This part connects the bottom of a surge arrester to its earth cable. It lies between the arrester's flat lower end, 110 mm across, and a steel base, clamped by a central M20 bolt with 70 kN.

Measure from the bolt's axis, seen from above. An 8 mm locating pin stands up from the base at 56 mm radius and must pass through to the arrester. The cable lug takes an M12 bolt at 100 mm radius, 60° clockwise from the pin. The arrester's underside has a silicone seal in a ring from 30 to 46 mm radius, which should be shielded from weather and knocks.

In a fault, 40 kA flow to the lug for 0.2 s. The part stands outdoors near the sea, at up to 60 °C. Quantity: 2,000 a year.

A 110 mm disc covers the whole seal ring, and a tab on the same piece carries the lug, so there is no extra joint in the earth path. It is laser-cut from S235 plate and hot-dip galvanised.

The fault current sets the section. The tab is 34 mm wide and 8 mm thick, so 272 mm² carry 147 A/mm². I estimate a rise of about 270 K, which stays below zinc's melting point of 419 °C. In 6 mm plate the heating would be 1.8 times as much and the zinc would melt. At the 13 mm lug hole the section is smaller, but there the lug shares the current.

The tab joins the disc with 8 mm radii. The pin passes through an 8.5 mm cut that breaks the disc's edge, and the central hole is 21 mm for the M20 bolt.

The part in build123d (millimetres):

```python
"""Earth plate."""

from build123d import *

EARTH_T, TAB_W, TAB_R, TAB_ANGLE = 8, 34, 100, 210  # the tab's 272 mm2 carry 40 kA for 0.2 s
TAB_HOLE = 13  # takes the M12 bolt of a cable lug, DIN 46235
PIN_R = 56
NOTCH_D = 8.5
CLEAR_HOLE = 21
TRUNK_D = 110

with BuildPart() as plate:
    with BuildSketch():
        Circle(TRUNK_D / 2)
        with PolarLocations(TAB_R / 2, 1, TAB_ANGLE):
            SlotCenterToCenter(TAB_R, TAB_W)
        fillet(vertices().filter_by(lambda v: v.X < 0 and Vector(v).length < TAB_R), EARTH_T)
    extrude(amount=EARTH_T)
    Hole(CLEAR_HOLE / 2)
    with PolarLocations(TAB_R, 1, TAB_ANGLE):
        Hole(TAB_HOLE / 2)
    with Locations((0, -PIN_R)):
        Hole(NOTCH_D / 2)

result = plate.part
```
